Design the round cutter of a bench machine that slits cable jackets lengthwise. It idles on a ball bearing and is turned by the passing cable. All sizes count from its axis and from the plane of its edge.

- The bearing is a 6000: 26 mm outside, 8 mm wide, centred on the edge's plane. M10 nuts, 18.5 mm over their corners, clamp its inner ring from both sides.
- Below runs a roller with a V groove of 84°, 9 mm deep. The edge must come within 0.4 mm of its bottom without anything else touching.
- Above, a nut's screw tip stays 23.8 mm from the axis. Behind, a flat guard plate stands 23.3 mm from it.
- Jackets are up to 5 mm thick, and nothing but the cutting disc may enter them.
- The radial load is up to 400 N.
- It must stand regrinding. 4,000 a year are needed.

Grit and copper blunt an edge, so the material is D2 tool steel, hardened to 58 to 60 HRC. The blade is turned with stock on seat and bevels, hardened, then ground.

The diameter is 44 mm, which clears the screw tip above by 1.8 mm and the guard behind by 1.3 mm. The disc is 2.4 mm thick, with a 6 mm bevel on each side. That makes an edge angle of 2 × atan(1.2 / 6) = 23°.

A disc that thin can't hold an 8 mm bearing, so it has a hub 11 mm wide. The hub's diameter of 30 mm leaves 2 mm of wall round the bearing and 7 mm of free disc for the jacket. At its lowest the hub dips into the V, where the groove is 13.3 mm wide. The 11 mm hub clears it by about 1.2 mm on each side.

The seat is 25.98 mm for a press fit. It ends at a shoulder of 23 mm bore, which centres the bearing on the edge and lets the nut pass through.

CAD program (CadQuery, mm):

```python
"""Blade."""

import cadquery as cq

CHAMFER = 0.5
BEARING_D = 26
BEARING_W = 8
BLADE_D, BLADE_T, BEVEL_L = 44, 2.4, 6
BLADE_HUB_D, BLADE_HUB_W = 30, 11
BLADE_SEAT, BLADE_SHOULDER = BEARING_D - 0.02, 23  # housing seat 6000, N7

bevel, hub, half = BLADE_D / 2 - BEVEL_L, BLADE_HUB_D / 2, BLADE_HUB_W / 2

blade = (
    cq.Workplane("XZ")
    .polyline([(0, -half), (hub, -half), (hub, -BLADE_T / 2), (bevel, -BLADE_T / 2), (BLADE_D / 2, 0),
               (bevel, BLADE_T / 2), (hub, BLADE_T / 2), (hub, half), (0, half)])
    .close()
    .revolve(360, (0, 0, 0), (0, 1, 0))
)
blade = blade.edges(
    cq.selectors.BoxSelector((-hub - 1, -hub - 1, -BLADE_T), (hub + 1, hub + 1, BLADE_T), boundingbox=True)
).fillet(CHAMFER)
blade = blade.faces("<Z or >Z").edges("%CIRCLE").chamfer(CHAMFER)
blade = (
    blade.faces(">Z").workplane(origin=(0, 0, half))
    .cboreHole(BLADE_SHOULDER, BLADE_SEAT, half + BEARING_W / 2)
)
blade = blade.faces(">Z").edges(cq.selectors.RadiusNthSelector(0)).chamfer(CHAMFER)

result = blade
```
